Oil at up to 650 bar in a 45 mm cylinder drives this part down 150 mm, and it passes 103 kN to a saddle on its lower end. Heights count from that end with the ram home: the cylinder's base stops it at 275 mm, and the nose of a guide with a 40 mm bearing band has its top at 102 mm and stops it at full travel. A return spring, 27 mm outside, runs up its middle from an anchor standing at 31 mm, which an M6 cap screw with a 10 mm head and a copper ring holds from below with up to 555 N. The saddle has a 20 mm spigot, 17 mm long, with a neck for an M6 set screw at 10 mm; the lower end works in damp air, and 2,000 are made a year.

Piston and rod are one piece of 42CrMo4, drilled from both ends, turned, ground and hard chromed against wear and rust.

The stops leave 275 - 102 - 150 = 23 mm for the piston. It holds grooves for an O-ring with back-up ring and for a bearing band, which keeps its 44.8 mm steel off the bore. The 6 mm land below the seal meets the guide: 103,000 N / (π x 39.4 x 6) mm² = 139 MPa in shear. A 39.4 mm relief under the piston lets the grinding wheel run out.

A 29 mm bore gives the spring 1 mm a side. It fills with oil, so the wall works as a pressure tube. At the relief the hoop stress is 65 MPa x 3.4 = 221 MPa, against a yield of 650 MPa.

A 7 mm web closes the bore and carries the anchor. Below it a 20 mm socket, 24 mm deep, takes the spigot and leaves room for the screw's head. A tapped M6 cross hole takes the set screw.

The part in FreeCAD (millimetres):

```python
"""Rod."""

import FreeCAD as App
import Part
from FreeCAD import Vector

M6 = (6, 1)
CLEAR_M6 = 6.6
CYLINDER_L = 235
CYLINDER_Z = 592
ROD_D, ROD_Z = 40, 518
SET_SCREW_Z = 10
BORE, STROKE, PLAY, CHROME = 45, 150, 0.06, 0.02
SPIGOT_L = 34
GUIDE_L = 28
SEAL_ROOT = 39
SEAL_W = 5.7
STOP_LAND = 6
BAND_T = 1.5
PISTON_BAND_W = 6.3
BAND_LAND = 2.5
BAND_PLAY = 0.2
ROD_RELIEF, ROD_RELIEF_W = 39.4, 3  # the grinding wheel runs out here
SPRING_ROOM = 29
WEB = 7
STUB_D = 20
STUB_ROOM = 24
ANCHOR_SEAT_D, ANCHOR_SEAT_DEPTH = 10.3, 2  # holds the copper ring in
CAP_Z = CYLINDER_Z + CYLINDER_L
ROD_GROUND, PISTON_GROUND = ROD_D - PLAY - 2 * CHROME, BORE - BAND_PLAY - 2 * CHROME
PISTON_BAND_ROOT = BORE - PLAY - 2 * BAND_T
ROD_L = CAP_Z - SPIGOT_L - ROD_Z
PISTON_AT = CYLINDER_Z + GUIDE_L + STROKE - ROD_Z
PISTON_SEAL_AT, PISTON_BAND_AT = PISTON_AT + STOP_LAND, ROD_L - BAND_LAND - PISTON_BAND_W


def turned(*points):
    """A solid of revolution about z from (diameter, z) points."""
    outline = [(0, points[0][1]), *points, (0, points[-1][1]), (0, points[0][1])]
    profile = Part.Face(Part.makePolygon([Vector(d / 2, 0, z) for d, z in outline]))
    return profile.revolve(Vector(0, 0, 0), Vector(0, 0, 1), 360)


def ring(outside, inside, height, z=0):
    base = Vector(0, 0, z)
    return Part.makeCylinder(outside / 2, height, base).cut(Part.makeCylinder(inside / 2, height, base))


rod, piston = ROD_GROUND, PISTON_GROUND
part = turned((rod - 2, 0), (rod, 2), (rod, PISTON_AT), (piston, PISTON_AT), (piston, ROD_L - 1), (piston - 1, ROD_L))
part = part.cut(ring(ROD_D, ROD_RELIEF, ROD_RELIEF_W, PISTON_AT - ROD_RELIEF_W))
part = part.cut(ring(BORE, SEAL_ROOT, SEAL_W, PISTON_SEAL_AT))
part = part.cut(ring(BORE, PISTON_BAND_ROOT, PISTON_BAND_W, PISTON_BAND_AT))
part = part.cut(Part.makeCylinder(STUB_D / 2, STUB_ROOM))
part = part.cut(Part.makeCylinder(ANCHOR_SEAT_D / 2, STUB_ROOM + ANCHOR_SEAT_DEPTH))
part = part.cut(Part.makeCylinder(SPRING_ROOM / 2, ROD_L - STUB_ROOM - WEB, Vector(0, 0, STUB_ROOM + WEB)))
part = part.cut(Part.makeCylinder(CLEAR_M6 / 2, ROD_L))
part = part.cut(Part.makeCylinder(M6[0] / 2, ROD_D, Vector(0, 0, SET_SCREW_Z), Vector(1, 0, 0)))

result = part.removeSplitter()
Part.show(result)
```
